The drive head of a floating aerator stands clear of the deck on four of these, on a 90 mm circle.

Going up from the seat at z = 0: the head's plate lies on your part at z = 21, is 3 mm thick and has a 7 mm hole over each one. Its position is adjusted sideways before it is fixed. It must come off from above while your part stays in the float.

Going down: a 2 mm disc and a 0.9 mm skin, both with 6.6 mm holes, then a plastic pillar tapped M6, with full thread for 16 mm and drilled to 20 mm.

Worst load on each: 22 N sideways at the top and 15 N of pull. It is splashed with fresh or brackish water all its life. Make 400 a year.

Each piece is a pillar that screws in below and takes a bolt from above, so the plate comes off without disturbing the float. Stainless 316 suits the splash.

Hexagon bar, 10 mm across flats, gives spanner flats over the full 21 mm height and a shoulder at both ends, so only the ends need turning. The lower end is an M6 shank, 16 mm long. After disc and skin, 13.1 mm of it enters the plastic. A relief, 2 mm long and 4.6 mm across, lets the shoulder seat fully.

That relief is the weakest section. Taken as a plain cantilever, 22 N × 23 mm over 9.6 mm³ is about 53 MPa, which 316 carries easily.

The top is tapped M6 for 12 mm and drilled to 16 mm. A bolt there can be left loose while the plate is shifted in its 7 mm holes.

CAD program (CadQuery, mm):

```python
"""Stud."""

import math

import cadquery as cq

STUD_AF = 10
STUD_L = 21
STUD_SHANK, STUD_THREAD, STUD_DRILL = 16, 12, 16
RELIEF_W, RELIEF_D = 2, 4.6  # of the M6 end
TAP_DRILL = {4: 3.3, 6: 5}


def half_section(*points):
    """Radius and height of each corner of a turned shape."""
    return cq.Workplane("XZ").polyline(points).close()


def tapped_hole(size, thread, drill, mouth, way):
    """Half section of a blind tapped hole with its countersink and drill point; way is 1 if it runs upward."""
    core = TAP_DRILL[size] / 2
    steps = [(0, 0), (size / 2 + 0.2, 0), (size / 2, 0.2), (size / 2, thread), (core, thread), (core, drill), (0, drill + 0.6 * core)]
    return half_section(*[(r, mouth + way * depth) for r, depth in steps])


def threaded_end(tip, shoulder):
    """Half section of an M6 end with its chamfer and relief."""
    return half_section((0, tip), (2.3, tip), (3, tip + 0.7), (3, shoulder - RELIEF_W), (RELIEF_D / 2, shoulder - RELIEF_W), (RELIEF_D / 2, shoulder), (0, shoulder))


stud = (
    cq.Workplane("XY")
    .polygon(6, STUD_AF / math.cos(math.radians(30)))
    .extrude(STUD_L)
    .union(threaded_end(-STUD_SHANK, 0).revolve(360, (0, 0, 0), (0, 1, 0)))
    .cut(tapped_hole(6, STUD_THREAD, STUD_DRILL, STUD_L, -1).revolve(360, (0, 0, 0), (0, 1, 0)))
)

result = stud
```
